500,000 a year, five to a plug. The part clamps a stranded conductor, 14 to 8 AWG and up to 4.2 mm across, against a fixed brass tail 4.6 mm wide and 1.78 mm thick.

Take the centre of the tail's outer face as datum. A 10-32 screw stands on that point and points outward. It turns but does not travel, and its head starts 7.94 mm out (one in five has no head and is 7.14 mm long). Turning it must draw the part outward, so that the conductor is squeezed on the tail's inner face, down to no gap at all.

The part slides in a plastic pocket 8.3 mm wide and 10.4 mm long along the wire, which reaches 8.3 mm inward from the datum, with 2.35 mm corner radii there. The screw is tightened to 2 N m, about 2.1 kN. Dry rooms.

I need a closed frame that the screw pulls outward. Its window is 6.2 × 5.0 mm: the tail, plus 4.4 mm for the wire. Fully shut, its top is 6.9 mm out, still short of either screw's end.

But for the screw's hole, the section is the same along the whole 10 mm, so it can be pressed from copper steel powder and sintered, which suits half a million a year. The hole runs across the press stroke, so it is then drilled and tapped, and the part zinc-plated.

The sides are 1.5 mm thick, which makes the frame 8 mm wide, and the floor is 2 mm. The top is 2.5 mm, for 3.1 turns of thread. The hole leaves 5.2 mm of its length, so with the load spread over the 5 mm span, 2,100 × 5 / 8 over 5.4 mm³ gives about 240 MPa. The yield is about 410 MPa. A 14 AWG conductor could take the floor to about 310 MPa, so I would test with it.

The inner corners of the outline have a 2.2 mm radius to match the pocket.

The part in FreeCAD (millimetres):

```python
"""Clamp cage."""

import FreeCAD as App
import Part
from FreeCAD import Vector

PLAY = 0.2
BLADE_T = 1.78
TAIL_W = 4.6
WIRE_GAP, CAGE_L, CAGE_TOP, CAGE_SIDE, CAGE_FLOOR, CAGE_R = 4.4, 10, 2.5, 1.5, 2, 2.2
TERMINAL_D = 4.83
EDGE_R = 0.3
CAGE_W = TAIL_W + 2 * (PLAY + CAGE_SIDE)
CAGE_IN = -BLADE_T - WIRE_GAP - CAGE_FLOOR


def block(x_min, x_max, width):
    """A block as long as the cage, centred on y and z."""
    corner = Vector(x_min, -width / 2, -CAGE_L / 2)
    return Part.makeBox(x_max - x_min, width, CAGE_L, corner)


def long_edges(shape, x_min, x_max):
    """The edges along z that lie between x_min and x_max."""
    return [
        e
        for e in shape.Edges
        if abs(e.CenterOfMass.z) < 1e-6 and x_min < e.CenterOfMass.x < x_max
    ]


def cage_section():
    """A cage's outline and its window; open, its top lies on the tail at x = 0."""
    outline = block(CAGE_IN, CAGE_TOP, CAGE_W)
    outline = outline.makeFillet(CAGE_R, long_edges(outline, CAGE_IN - 0.1, CAGE_IN + 0.1))
    outline = outline.makeFillet(1, long_edges(outline, CAGE_TOP - 0.1, CAGE_TOP + 0.1))

    window = block(-(BLADE_T + WIRE_GAP), 0, TAIL_W + 2 * PLAY)
    window = window.makeFillet(EDGE_R, long_edges(window, CAGE_IN, CAGE_TOP))
    return outline, window


outline, window = cage_section()
terminal_hole = Part.makeCylinder(TERMINAL_D / 2, CAGE_TOP, Vector(0, 0, 0), Vector(1, 0, 0))
cage = outline.cut(window).cut(terminal_hole)

result = cage
Part.show(result)
```
